- One of two clamps that hold a cylindrical electronics housing in an underwater vehicle. Each also carries two of the hatch's four screws. 120 a year.
- Datum: the housing's axis is at x = 0, y = 65; y points backward, to the hatch.
- Housing: 104 across, hard-anodised, not to be scratched. At one clamp, a flange and a rib leave 16.6 mm along the axis.
- A saddle below holds the front half. Its flat tops, at y = 48, run from x = ±49 to ±68, 16 mm wide, and can take M4 threads.
- The hatch seats on y = 132 at x = ±20.
- A float over the housing starts at y = 124, with holes 22 across round those seats.
- The housing weighs 2 kg and may be jerked at 87 m/s²: about 90 N a clamp.
- Salt water; removed whenever the housing comes out.

I run a 4 mm arch over the housing, with a 1.5 mm rubber strip between, squeezed to 1.2 mm. The rubber grips the tube, spares its anodising and takes up the tolerance of a sintered part. At 15.6 mm wide, the strap drops between flange and rib. The arch ends at y = 122.2, just under the float.

Ears 6 mm thick rest on the saddle's tops, so the screws pull them down to a stop and cannot crush the rubber further. Each ear takes 45 N, 7 mm from the middle of the arch's leg, which bends the 4 mm leg with about 8 MPa.

Two bosses, 13 mm wide, rise from the arch to y = 132 and hold M4 threaded inserts for the hatch. That saves the hatch a frame of its own, but the hatch has to come off first. PA12, sintered, makes arch, ears and bosses in one piece without a tool.

The part in FreeCAD (millimetres):

```python
"""Strap."""

import FreeCAD as App
import Part
from FreeCAD import Vector

SIDES = (1, -1)
FIT = 0.2  # the play on each side of a sintered piece
CLEAR = {2.2: 2.6, 2.9: 3.3, 3: 3.4, 3.9: 4.5, 4: 4.5, 5: 5.5, 8: 9, 10: 10.2}  # clearance holes
INSERT_L = 8  # heat-set inserts, M3 to M5
HATCH_SEAT, HATCH_SCREW_X, BOSS_D = 132, 20, 13  # it is screwed to bosses on the housing's straps
HOUSING_Y = 65
HOUSING_D = 104
SADDLE_W = 16
SADDLE_TOP = 48
STRAP_T = 4
STRAP_EAR = 62
STRAP_SEAT = SADDLE_TOP + 6
LINER_SQUEEZED = 1.2


def panel(at, width, height, r, half):
    x, y = at
    box = Part.makeBox(width, height, 2 * half, Vector(x - width / 2, y - height / 2, -half))
    corners = [e for e in box.Edges if e.BoundBox.ZLength > half]
    return box.makeFillet(r, corners)


def arch(r, low, half):
    """A round-topped block that stands on low."""
    a, b = Vector(-r, low, -half), Vector(r, low, -half)
    c, d = Vector(r, HOUSING_Y, -half), Vector(-r, HOUSING_Y, -half)
    top = Vector(0, HOUSING_Y + r, -half)
    wire = Part.Wire([
        Part.LineSegment(a, b).toShape(),
        Part.LineSegment(b, c).toShape(),
        Part.Arc(c, top, d).toShape(),
        Part.LineSegment(d, a).toShape(),
    ])
    return Part.Face(wire).extrude(Vector(0, 0, 2 * half))


def bore(shape, seats, d, depth):
    """Holes that go down from their seats."""
    return shape.cut([Part.makeCylinder(d / 2, depth, seat, Vector(0, -1, 0)) for seat in seats])


def make_strap():
    inner, outer, low = HOUSING_D / 2 + LINER_SQUEEZED, HOUSING_D / 2 + LINER_SQUEEZED + STRAP_T, SADDLE_TOP
    half = SADDLE_W / 2 - FIT
    ears = panel((0, (low + STRAP_SEAT) / 2), 2 * STRAP_EAR + 12, STRAP_SEAT - low, 1, half)
    bosses = [panel((k * HATCH_SCREW_X, HATCH_SEAT - 15), BOSS_D, 30, 1, half) for k in SIDES]
    strap = arch(outer, low, half).multiFuse([ears] + bosses)
    strap = strap.cut(arch(inner, low, half)).removeSplitter()
    strap = bore(strap, [Vector(k * STRAP_EAR, STRAP_SEAT, 0) for k in SIDES], CLEAR[4], STRAP_SEAT - low)
    strap = bore(strap, [Vector(k * HATCH_SCREW_X, HATCH_SEAT, 0) for k in SIDES], 5, INSERT_L + 2)
    return strap


result = make_strap()
Part.show(result)
```
